Three floor sensors keep a robot vacuum from driving off stairs. Each has an infrared emitter and a receiver side by side, looking down through the chassis. Design the window that keeps dust out and ordinary light away from the receiver. At three per robot we need 150,000 a year.

Origin at the sensor's centre, x along the pair, z from the floor. The chassis wall lies between z 13 and z 15 and has an opening 17.6 x 4.6 mm with 0.8 mm corners. Round it, on top, is a flat land of at least 21 x 8 mm. Emitter and receiver sit at x ±4.5 above openings 5.6 x 5 mm.

A dark holder presses down on the window from z 16.2. Its middle carries a blade, 1.4 mm thick and 4.6 mm long, that must reach down to z 13.4. No light may pass from emitter to receiver inside the window. Below z 13 a well, 18 x 5 mm at its mouth, leads down to the chassis's underside at z 5, where grit slides past.

A single clear pane would carry the emitter's light sideways into the receiver, and the sensor would always see floor. So a slot, 1.6 × 4.8 mm, runs through the full thickness for the holder's blade. It cuts the lower part into two separate panes; only the flange joins them, by a 1.3 mm strip on each side. These strips lead a little light round the blade, so the window as drawn misses the need that none may pass. It must be split into two separate panes, each with its own half of the flange, and the holder's blade must widen to 7.4 mm where it parts the flange. Until then, what little light these strips pass must be measured at the receiver.

The flange is 20.4 × 7.4 × 1.2 mm. It lies on the chassis and is trapped by the holder, so the window needs no fastening of its own. The panes fill the opening with 0.1 mm of play, which locates them and leaves little room for dust. They end at z 13.4, set back 0.4 mm inside the wall and 8.4 mm above the chassis's underside, out of the way of sliding grit.

The material is polycarbonate with a dye that passes infrared only, so the visible part of lamplight and daylight is blocked. It is tough and moulds with clear faces. The gate sits on the flange's end, away from both light paths.

The part in CadQuery (millimetres):

```python
"""Sensor window."""

import cadquery as cq

SENSOR_WINDOW = (18, 5)
SENSOR_Z = 15


def pad(size, grow, r, z, height):
    """The window's rectangle, grown all round with its corner radius, extruded from z."""
    length, width = size
    return (
        cq.Workplane("XY", origin=(0, 0, z))
        .rect(length + 2 * grow, width + 2 * grow)
        .extrude(height)
        .edges("|Z")
        .fillet(r + grow)
    )


long, wide = SENSOR_WINDOW

window = pad(SENSOR_WINDOW, 1.2, 1, SENSOR_Z, 1.2)
window = window.union(pad(SENSOR_WINDOW, -0.3, 1, SENSOR_Z - 1.6, 1.6))

# the holder's blade parts the two panes
blade = (
    cq.Workplane("XY", origin=(0, 0, SENSOR_Z - 1.6))
    .rect(2 * 0.8, wide - 2 * 0.1)
    .extrude(1.6 + 1.2)
)

result = window.cut(blade)
```
